- Closes the front of a small gearbox and carries one end of its output shaft. 2 a year.
- Datum: the shaft's axis; heights are measured up from it.
- Gear case: open toward the part, with a round hole of 76 mm about the shaft and one of 35 mm about the motor, whose axis is 43.2 mm higher.
- Four M3 screws come from the front, at ±24 mm, height 40, and ±30 mm, height -30.
- Bearing: 8 x 16 x 5 mm, flush with the case. The shaft slides in it, so it must not be able to leave forward. Radial load 75 N.
- The motor is held by four M3 button-head screws (5.7 mm heads) on a circle of 28 mm about its axis, one of them straight below it. They must come out without opening the gearbox.
- Room: arms of the case stand forward, outside ±37 mm, from height 20 to 32.

The part is a flat lid with one accurate hole. I laser-cut the outline from 6061-T6 plate and then drill and bore it on the mill, because a laser edge is not good enough for a bearing.

The thickness is 6 mm: 5 for the bearing's seat and 1 for a lip in front of it. The lip's hole is 13.5 mm, so it holds the 16 mm outer ring and stays off the inner one. The seat is 15.99 mm for a light press, with a 0.3 mm lead-in. At 75 N on 16 x 5 mm the seat sees only about 1 MPa.

The outline follows the case's holes with radii of 41 and 23.5 mm, which leaves rims of 3 and 6 mm, and a 13 mm boss round each screw. At height 20 it is 35.8 mm wide to each side and clears the arms by 1.2 mm.

Four holes of 6.5 mm let the motor's screw heads pass. They also let some dust in.

The model, in FreeCAD:

```python
"""Bearing plate. y is the height, with the shaft's axis at y = 96 and not at the origin; z points forward."""

import FreeCAD as App
import Part
from FreeCAD import Vector
from math import atan2, cos, pi, radians, sin, sqrt

SIDES = (1, -1)
SPUR_M, SPUR_Z, MOTOR_Z = 0.8, 90, 18
SMALL_BEARING = (8, 10.6, 16, 5)
METAL_SEAT = SMALL_BEARING[2] - 0.01
CENTRE_Z = 96
MOTOR_AT = CENTRE_Z + SPUR_M * (SPUR_Z + MOTOR_Z) / 2
PLATE_T = 6
CASE_BOLTS = [(s * x, z) for s in SIDES for x, z in ((24, 136), (30, 66))]
MOTOR_PCD = 28
ACCESS_D = 6.5  # the motor's screws come out through the spur gear and the bearing plate


def bore(shape, point, d, depth, lead=0):
    """Cut a hole from point along z, with a conical lead-in."""
    shape = shape.cut(Part.makeCylinder(d / 2, depth, point))
    if lead:
        shape = shape.cut(Part.makeCone(d / 2 + lead, d / 2, lead, point))
    return shape


def ring_of(radius, count, start=45):
    return [(radius * cos(radians(start + k * 360 / count)), radius * sin(radians(start + k * 360 / count))) for k in range(count)]


def pierced(shape, holes, t, z=0):
    """Round holes (x, y, diameter) through a sheet that lies on z."""
    return shape.cut([Part.makeCylinder(d / 2, t, Vector(x, y, z)) for x, y, d in holes])


MOTOR_SCREWS = ring_of(MOTOR_PCD / 2, 4, 0)


def fillet_centre(a, ra, b, rb, r):
    """The centre of a fillet r that touches two circles, to the right of the way from a to b."""
    way = b - a
    d = way.Length
    along = (d**2 + (ra + r) ** 2 - (rb + r) ** 2) / (2 * d)
    aside = sqrt((ra + r) ** 2 - along**2)
    return a + way * (along / d) + Vector(way.y, -way.x, 0) * (aside / d)


def gearbox_outline(r=4.5):
    """The outer arcs of the circles, counterclockwise, with fillets r between them."""
    right_top, right_low, left_top, left_low = [(Vector(x, z, 0), 6.5) for x, z in CASE_BOLTS]
    body = (Vector(0, CENTRE_Z, 0), 41)
    motor = (Vector(0, MOTOR_AT, 0), 23.5)
    circles = [motor, left_top, body, left_low, body, right_low, body, right_top]

    corners = []
    for i, (a, ra) in enumerate(circles):
        b, rb = circles[(i + 1) % len(circles)]
        f = fillet_centre(a, ra, b, rb, r)
        corners.append((a + (f - a) * (ra / (ra + r)), f, b + (f - b) * (rb / (rb + r))))

    edges = []
    for i, (c, rc) in enumerate(circles):
        first = corners[i - 1][2]
        last, f, following = corners[i]
        a0 = atan2(first.y - c.y, first.x - c.x)
        a1 = atan2(last.y - c.y, last.x - c.x)
        if a1 < a0:
            a1 += 2 * pi
        middle = (a0 + a1) / 2
        edges.append(Part.Arc(first, c + Vector(rc * cos(middle), rc * sin(middle), 0), last).toShape())
        inward = (last - f) + (following - f)
        edges.append(Part.Arc(last, f + inward * (r / inward.Length), following).toShape())
    return Part.Face(Part.Wire(edges))


def gearbox_plate(bolt_d):
    """A side of the gearbox; z = 0 is the face toward the gears."""
    shape = gearbox_outline().extrude(Vector(0, 0, PLATE_T))
    shape = pierced(shape, [(0, CENTRE_Z, 13.5)] + [(x, z, bolt_d) for x, z in CASE_BOLTS], PLATE_T)
    return bore(shape, Vector(0, CENTRE_Z, 0), METAL_SEAT, 5, lead=0.3)


plate = gearbox_plate(3.2)
plate = pierced(plate, [(x, MOTOR_AT + z, ACCESS_D) for x, z in MOTOR_SCREWS], PLATE_T)

result = plate
Part.show(result)
```
